Under water, on the inner face of a tank's wall, a clear pane lies flush in a pocket and has to be held against a springy foam seal behind it. From the middle of the wall's lower edge, the pane is 646 mm wide and reaches from 55 to 151 mm up, and its pocket is 649 mm wide. M4 threads lie round it: nine evenly spaced at 48 mm up between x = ±331.5 mm, and one on each side at 96 and at 144 mm. The wall ends 155 mm up, a view of at least 550 x 60 mm must stay open, and 200 a year are wanted.

The pane is flush with the wall, so a flat plate that lies on both holds it at the right depth. The wall stops the plate, and the foam is squeezed by the same amount whatever the screws' torque.

The plate is a U, 677 mm wide and 110 mm high, open at the top. It laps the pane by 20 mm at the sides and 28 mm along the sill, and leaves a view of 606 x 68 mm. It ends level with the pane, 4 mm below the wall's upper edge.

Thirteen 4.5 mm holes match the threads. They stand about 83 mm apart along the sill, so that the 3 mm aluminium holds the foam down between them. All of this is one flat outline, which the laser cuts in a single step. The edges are chamfered 0.3 mm and the frame is powder-coated against the water.

The part in build123d (millimetres):

```python
"""Window frame."""

from build123d import *

CLEARANCE = {2.5: 2.9, 3: 3.4, 4: 4.5, 5: 5.5, 6: 6.6, 8: 9}
TANK_H = 155
WINDOW_W, WINDOW_H, WINDOW_SEAL, PANE_DROP = 606, 80, 8, 4  # the opening; the gasket shows above its sill, and the pane ends under the rim
PANE_LAP = 20
PANE_PLAY = 1.5
FRAME_T = 3
FRAME_RIM = 14
FRAME_SCREW = 4
FRAME_SCREWS = (9, 3)
SILL = TANK_H - WINDOW_H
PANE_TOP = TANK_H - PANE_DROP


def round_opening(beside, below, top, corner):
    """The window's opening, grown at the sides and the sill, with round lower corners."""
    with BuildSketch() as outline:
        with Locations((0, SILL - below)):
            Rectangle(WINDOW_W + 2 * beside, top - SILL + below, align=(Align.CENTER, Align.MIN))
        fillet(outline.vertices().group_by(Axis.Y)[0], corner)
    return outline.sketch


def frame_screw_places(z):
    x, low = WINDOW_W / 2 + PANE_LAP + PANE_PLAY + FRAME_RIM / 2, SILL - PANE_LAP - FRAME_RIM / 2
    across, up = FRAME_SCREWS
    sill = [(x * (2 * k / (across - 1) - 1), low) for k in range(across)]
    sides = [(side * x, low + k * (PANE_TOP - FRAME_RIM / 2 - low) / (up - 1)) for side in (-1, 1) for k in range(1, up)]
    return [Pos(*at, z) for at in sill + sides]


def window_frame_outline():
    with BuildSketch() as outline:
        add(round_opening(PANE_LAP + PANE_PLAY + FRAME_RIM, PANE_LAP + FRAME_RIM, PANE_TOP, FRAME_RIM / 2))
        add(round_opening(0, -WINDOW_SEAL, TANK_H, 1), mode=Mode.SUBTRACT)
        with Locations(*frame_screw_places(0)):
            Circle(CLEARANCE[FRAME_SCREW] / 2, mode=Mode.SUBTRACT)
    return outline.sketch


with BuildPart() as window_frame:
    extrude(window_frame_outline(), FRAME_T)

result = window_frame.part
```
